Design the bottom plate of a welded wood-stove firebox, which carries about 25 kg of lining and 110 N of logs and admits the air. Coordinates are in mm from the centreline and the outer front face. The folded walls enclose 424 × 528, from y 5 to 533, with 6 mm corner radii, and their width scatters by about half a millimetre; the front wall has a notch 26.5 wide at x 65. Primary air rises into a duct that covers y 5 to 73. Below, a flat valve of 154 radius turns on an M6 screw at y 197: at slow fire it covers x −50 to 63, and it swings 44° to the left to open at least 2,000 mm². Secondary air, about 1,300 mm², passes from a tube below into a riser, which share x ±33, y 506 to 530. Four M6 studs are welded underneath. The plate gets hot, its seams must be airtight, and 2,000 are made yearly.

Everything here lies in one plane, so a flat laser-cut plate does it, with no folds. It is 5 mm S235, welded all round and painted, and its underside stays smooth for the valve to slide on.

The plate is 423 wide, which leaves a 0.5 root gap at each side wall for the scatter of the folds. A tab 26 wide enters the notch and keys the front wall before welding.

The primary inlet is 104 wide. Its back edge at y 72.5 stays inside the duct, and its front edge is an arc of 151 radius, so the valve's rim laps it by 3. It sits 7 to the right of centre: when the valve swings left, it leaves about 2,340 mm² free and covers only a small corner.

The rear inlet is 66 × 20, at y 508 to 528, inside both the tube and the riser. A 6.2 hole passes the pivot screw.

The model, in CadQuery:

```python
"""Firebox floor."""

import cadquery as cq

PLATE = 5
FIT = 0.5  # root gap at the side walls, which takes up the scatter of the folds
TAB_W = 26
BODY_W = 434
BODY_R = 6
BODY_D = 538
FLOOR_TAB_X = 65  # a tab of the floor keys the front shell
INNER_X, INNER_BACK = BODY_W / 2 - PLATE, BODY_D - PLATE
INLET_W, INLET_X, INLET_BACK, INLET_LAP = 104, 7, 72.5, 3  # primary air; its front edge follows the damper's rim
REAR_INLET = (66, 20)
PIVOT_Y = 197
DAMPER_R = 154

floor = (
    cq.Workplane("XY")
    .center(0, BODY_D / 2)
    .rect(2 * (INNER_X - FIT), BODY_D - 2 * PLATE)
    .extrude(PLATE)
    .edges("|Z")
    .fillet(BODY_R)
)
tab = (
    cq.Workplane("XY")
    .center(FLOOR_TAB_X, PLATE)
    .rect(TAB_W, 2 * PLATE - 1)
    .extrude(PLATE)
)
rear_inlet = (
    cq.Workplane("XY")
    .center(0, INNER_BACK - PLATE - REAR_INLET[1] / 2)
    .rect(*REAR_INLET)
    .extrude(PLATE)
    .edges("|Z")
    .fillet(3)
)
pivot = cq.Workplane("XY").center(0, PIVOT_Y).circle(3.1).extrude(PLATE)
inlet = (
    cq.Workplane("XY")
    .center(0, PIVOT_Y)
    .circle(DAMPER_R - INLET_LAP)
    .extrude(PLATE)
    .intersect(
        cq.Workplane("XY")
        .center(INLET_X, INLET_BACK / 2)
        .rect(INLET_W, INLET_BACK)
        .extrude(PLATE)
    )
    .edges("|Z")
    .fillet(3)
)

result = floor.union(tab).cut(rear_inlet).cut(pivot).cut(inlet)
```
